Each end of an underwater power housing needs a lid that seals and carries connectors. Both lids are to be alike, though only one holds the electronics tray. Datum: the tube's end face and axis; the tray lies parallel to x.

- Tube: 170 outside, 150 H8 bore at least 25 deep, four M5 threads on a 160 circle at 45°.
- Sea pressure 3 MPa, O-rings of 3.53 cord, salt water.
- Connectors with 10 mm studs: four M16, one M20 and one M12, all 1.5 pitch. Their plugs are 28, 32 and 22 across and are turned by hand. The M20's plug is angled, and its 10 mm cable leaves along x.
- A zinc anode, 50 across, on an M6 screw.
- A vent plug M8 × 1 for vacuum tests.
- Inside: a tray bracket on two M4 at x ±20, y 27, with a 4 mm dowel between them, and an M3 earth screw.
- It must come out after months at sea without prying.
- 20 a year.

The sea pushes the lid on with 3 × π/4 × 150² = 53 kN, so the four M5 only hold it at the surface. It is turned from 6061 from both sides, its ports are tapped in a jig, and it is anodised. The oxide insulates, so the M3 and M6 threads and the face under the earth screw's lug are masked first. Otherwise the lid has no sure earth, and the anode can't protect it.

The flange is 16 thick and the spigot 20 long. As a 36 mm disc, before the ports, it sees 1.24 × 3 × 75² / 36² = 16 MPa. Two grooves in the spigot squeeze their O-rings by a fifth, and the second backs up the first.

The six ports lie on a 96 mm circle, 60° apart. That clears the anode in the middle by 7 mm at the largest plug, and leaves at least 18 mm between the plugs' sleeves for fingers. Only the M20 plug's cable runs closer: it passes one M16 plug at 24 − 14 − 5 = 5 mm, so that M16 plug goes on before the M20's and comes off after it. Each thread is 14 deep, with a smaller way drilled on through for the wires.

Two M5 threads through the flange, at 90° and 270°, land on plain tube between its screw holes. Screws driven in there jack the lid out.

The model, in build123d:

```python
"""Power cap."""

from collections import namedtuple
from math import acos, cos, radians, sin, tan
from build123d import *

CAN_D = 170
CAN_BORE = 150
LONG_CAN = 400
CAP_FLANGE, CAP_SPIGOT, CAP_CIRCLE, PORT_CIRCLE, VENT_R, EARTH_R = 16, 20, 160, 96, 64, 34
CAP_RINGS = (4, 12)
CAP_GROOVE = (2.8, 4.7)
TRAY_FACE, TRAY_ANGLE, TRAY_ANGLE_HOLES = 10, (60, 30, 4), (20, 22, 17)  # the angle's length, legs and wall; its holes across, on the tray and on the cap
TRAY_DOWEL = (4, 10)
COARSE = {3: 0.5, 4: 0.7, 5: 0.8, 6: 1, 8: 1.25, 10: 1.5}
CLEAR = {3: 3.4, 4: 4.5, 5: 5.5, 6: 6.6, 8: 9, 10: 11}
PORT = (12, 1.5)
PLUG = (8, 1)
Series = namedtuple("Series", "connector plug stud flats nose sleeve length")
SIGNAL = Series("Connector", "Cable plug", PORT[0], 19, 16, 22, 56)  # 24 V and data
PHASES = Series("Thruster connector", "Thruster plug", 16, 22, 22, 28, 60)  # 600 V from a drive
SUPPLY = Series("Supply connector", "Supply plug", 20, 27, 26, 32, None)  # 600 V from the tether; its plugs are angled
CAP_SERIES = {"Power cap": (PHASES, PHASES, SUPPLY, SIGNAL, PHASES, PHASES), "Junction cap": (SIGNAL, SIGNAL, SUPPLY, SUPPLY, SIGNAL, SIGNAL), "Port cap": (SIGNAL,) * 6}
Y = Vector(0, 1, 0)
Z = Vector(0, 0, 1)
Bore = namedtuple("Bore", "at along d depth through pitch seat sink reamed", defaults=(False, 0, None, 0, False))


def clear(at, along, m, depth, **more):
    """Clearance hole right through, for a screw of size m."""
    return Bore(Vector(at), along, CLEAR[m], depth, True, **more)


def tapped(at, along, m, depth, through=False, pitch=None):
    return Bore(Vector(at), along, m, depth, through, pitch or COARSE[m])


def drilled(at, along, d, depth, through=True, **more):
    return Bore(Vector(at), along, d, depth, through, **more)


def sink(holes):
    """Cuts a table of holes. A blind thread's core hole runs three pitches deeper."""
    tools = []
    for h in holes:
        mouth = Plane(h.at, z_dir=h.along)
        tools.append(Solid.make_cylinder(h.d / 2, h.depth, mouth))
        if h.pitch and not h.through:
            tools.append(Solid.make_cylinder((h.d - h.pitch) / 2, h.depth + 3 * h.pitch, mouth))
        if h.seat:
            tools.append(Solid.make_cylinder(h.seat[0] / 2, h.seat[1], mouth))
        if h.sink:
            tools.append(Solid.make_cone(h.sink / 2 + 1, h.d / 2, (h.sink - h.d) / 2 + 1, mouth.offset(-1)))
    add(tools, mode=Mode.SUBTRACT)


def polar(r, angle, z=0):
    return Vector(r * cos(radians(angle)), r * sin(radians(angle)), z)


def circle(d, count, z, first=0):
    return [polar(d / 2, first + 360 * k / count, z) for k in range(count)]


def outline(points):
    """A face from its corners; a third number rounds that corner."""
    corners, ends, edges = [Vector(p[0], p[1]) for p in points], [], []
    for k, p in enumerate(points):
        here = corners[k]
        back, on = (corners[k - 1] - here).normalized(), (corners[(k + 1) % len(points)] - here).normalized()
        if len(p) > 2:
            half = acos(back.dot(on)) / 2
            run, crown = p[2] / tan(half), p[2] / sin(half) - p[2]
            ends.append((here + back * run, here + on * run, here + (back + on).normalized() * crown))
        else:
            ends.append((here, here, None))
    for k, (start, end, crown) in enumerate(ends):
        edges.append(Edge.make_line(ends[k - 1][1], start))
        if crown is not None:
            edges.append(Edge.make_three_point_arc(start, crown, end))
    face = Face(Wire(edges))
    return face if face.normal_at().Z > 0 else -face


def turn(profile):
    """Revolves a half section of (radius, z) about z."""
    revolve(Plane.XZ * outline(profile), Axis.Z)


def groove(r, root, z0, z1):
    return [(r, z0), (root, z0), (root, z1), (r, z1)]


def point(place, at):
    return Plane(place).from_local_coords(Vector(at))


CAP_SCREWS = [clear(p, -Z, 5, CAP_FLANGE) for p in circle(CAP_CIRCLE, 4, CAP_FLANGE, 45)]
CAP_PORTS = {cap: [tapped(polar(PORT_CIRCLE / 2, angle, CAP_FLANGE), -Z, series.stud, 14, False, PORT[1]) for angle, series in zip((330, 30, 270, 90, 210, 150), row)]
             for cap, row in CAP_SERIES.items()}
CAP_JACKS = [tapped(p, -Z, 5, CAP_FLANGE, True) for p in circle(CAP_CIRCLE, 2, CAP_FLANGE, 90)]  # two M5 x 40 screws jack the cap out of its tube
CAP_VENT = [tapped((VENT_R, 0, CAP_FLANGE), -Z, PLUG[0], 11, False, PLUG[1])]
CAP_WAYS = {cap: [drilled(h.at, -Z, h.d - h.pitch, CAP_FLANGE + CAP_SPIGOT) for h in ports + CAP_VENT] for cap, ports in CAP_PORTS.items()}
CAP_EARTH = [tapped((0, -EARTH_R, -CAP_SPIGOT), Z, 3, 6.5)]
CAP_ANODE = [tapped((0, 0, CAP_FLANGE), -Z, 6, 11)]
ANGLE_TO_TRAY = [clear((s * TRAY_ANGLE_HOLES[0], TRAY_ANGLE[2], -TRAY_ANGLE_HOLES[1]), -Y, 4, TRAY_ANGLE[2]) for s in (-1, 1)]
ANGLE_TO_CAP = [clear((s * TRAY_ANGLE_HOLES[0], TRAY_ANGLE_HOLES[2], -TRAY_ANGLE[2]), Z, 4, TRAY_ANGLE[2]) for s in (-1, 1)]
ANGLE_SEAT = Pos(0, TRAY_FACE, -CAP_SPIGOT)
CAP_TRAY = [tapped(point(ANGLE_SEAT, h.at + h.along * h.depth), Z, 4, 9.5) for h in ANGLE_TO_CAP]
ANGLE_DOWELS = [drilled((0, h.at.Y, h.at.Z), h.along, TRAY_DOWEL[0] + 0.04, h.depth, reamed=True) for h in (ANGLE_TO_CAP[0], ANGLE_TO_TRAY[0])]
CAP_DOWEL, TRAY_DOWEL_SEAT = ([drilled(point(ANGLE_SEAT, h.at + h.along * h.depth) + Z * z, h.along, TRAY_DOWEL[0] - 0.02, TRAY_DOWEL[1] - h.depth, False, reamed=True)]
                              for h, z in zip(ANGLE_DOWELS, (0, LONG_CAN / 2)))
CAP_HOLES = {cap: CAP_WAYS[cap] + CAP_PORTS[cap] + CAP_VENT + CAP_EARTH + CAP_ANODE + CAP_TRAY + CAP_DOWEL * (cap == "Power cap") for cap in CAP_PORTS}
CAP_LAND = CAN_BORE / 2 - 0.05
CAP = ([(0, -CAP_SPIGOT), (CAP_LAND - 1, -CAP_SPIGOT), (CAP_LAND, 1 - CAP_SPIGOT)]
       + [p for z in CAP_RINGS[::-1] for p in groove(CAP_LAND, CAN_BORE / 2 - CAP_GROOVE[0], -z - CAP_GROOVE[1], -z)]
       + [(CAP_LAND, 0), (CAN_D / 2, 0), (CAN_D / 2, CAP_FLANGE - 0.5), (CAN_D / 2 - 0.5, CAP_FLANGE), (0, CAP_FLANGE)])
profile = CAP
holes = CAP_SCREWS + CAP_JACKS + CAP_HOLES["Power cap"]

with BuildPart() as part:
    turn(profile)
    if holes:
        sink(holes)

result = part.part
```
